Four motor arms of a small quadcopter meet under this piece, which presses their inner ends onto the deck below. Measured from its middle, M2.5 screws come up at (±16.4, ±13.2) and M3 screws at (±10, ±10). The piece must hold their threads by itself, since circuit boards cover it later. The M2.5 screws end 3.5 mm above its underside; the M3 screws go on as posts for the boards. A crash on an arm's tip pulls up to about 350 N on one thread. The deck below has openings on the centre line, ahead of y 11 and behind y −11, which should stay largely open. The craft is flown outdoors and every gram counts; 300 pieces a year.

Threads cut in thin laminate would strip, and loose nuts couldn't be reached under the boards. So the plate carries eight press nuts in 4.25 mm holes. They go in from above, and the screws pull their collars onto the sheet. In a crash a collar presses with 350 N / 10 mm² = 35 MPa, which phenolic laminate bears.

The sheet is 2 mm thick. With a 1.5 mm nut collar that makes 3.5 mm, just the length that the M2.5 screws offer. It also houses the nut's 1.53 mm shank.

The outline follows the load: a core of 26 x 31 mm with four lobes of 5 mm radius around the outer screws. Neighbouring nut holes keep 2.9 mm of sheet between them. Round scallops at front and back keep the deck's openings clear from 11 mm outward, and a small square window saves weight. The plate is routed, with 0.3 mm chamfers.

The model, in CadQuery:

```python
"""Central plate."""

from math import cos, isclose, radians, sin
import cadquery as cq

CENTRAL_T = 2.0
CENTRAL_CHAMFER = 0.3
PRESS_HOLE_D = 4.25
ARM_ANGLE = 35.0
ARM_OFFSET = 1.7  # the arms' axes cross the centre line this far before or behind the plate's middle
CLAMP_SCREW_AT = 20.0
STACK_PITCH = 20.0  # standard 20 x 20 M3 flight stack; a battery strap up to 13 wide passes between its nuts
LOBE_R = 5.0
CENTRAL_CORE, CENTRAL_BLEND_R = (26.0, 31.0), 2.5  # keeps every press nut 4.4 or more from an edge
SCALLOP_Y, SCALLOP_R = 18.0, 7.0  # keep the kite windows below open
CENTRAL_WINDOW, CENTRAL_WINDOW_R = 6.0, 1.5
QUARTERS = [(1, 1), (-1, 1), (-1, -1), (1, -1)]


def on_arms(distance):
    """The four points that lie this far along the arms."""
    x, y = distance * cos(radians(ARM_ANGLE)), ARM_OFFSET + distance * sin(radians(ARM_ANGLE))
    return [(sx * x, sy * y) for sx, sy in QUARTERS]


CLAMP_SCREWS = on_arms(CLAMP_SCREW_AT)
STACK_POSTS = [(sx * STACK_PITCH / 2, sy * STACK_PITCH / 2) for sx, sy in QUARTERS]

plate = cq.Workplane("XY").rect(*CENTRAL_CORE).extrude(CENTRAL_T)
lobe_length = CLAMP_SCREW_AT - LOBE_R + 2 * LOBE_R
for (x, y), (sx, sy) in zip(on_arms((LOBE_R + CLAMP_SCREW_AT) / 2), QUARTERS):
    lobe = (
        cq.Workplane("XY")
        .center(x, y)
        .slot2D(lobe_length, 2 * LOBE_R, sx * sy * ARM_ANGLE)
        .extrude(CENTRAL_T)
    )
    plate = plate.union(lobe)

scallops = (
    cq.Workplane("XY")
    .pushPoints([(0, SCALLOP_Y), (0, -SCALLOP_Y)])
    .circle(SCALLOP_R)
    .extrude(CENTRAL_T)
)
half_width, half_length = (size / 2 for size in CENTRAL_CORE)
plate = (
    plate.cut(scallops)
    .edges("|Z")
    .filter(
        lambda e: isclose(abs(e.Center().x), half_width, abs_tol=1e-5)
        or isclose(abs(e.Center().y), half_length, abs_tol=1e-5)
    )
    .fillet(CENTRAL_BLEND_R)
)

window = (
    cq.Workplane("XY")
    .rect(CENTRAL_WINDOW, CENTRAL_WINDOW)
    .extrude(CENTRAL_T)
    .edges("|Z")
    .fillet(CENTRAL_WINDOW_R)
    .rotate((0, 0, 0), (0, 0, 1), 45)
)

result = (
    plate.cut(window)
    .faces("|Z")
    .edges()
    .chamfer(CENTRAL_CHAMFER)
    .faces(">Z")
    .workplane(origin=(0, 0, 0))
    .pushPoints(CLAMP_SCREWS + STACK_POSTS)
    .hole(PRESS_HOLE_D)
)
```
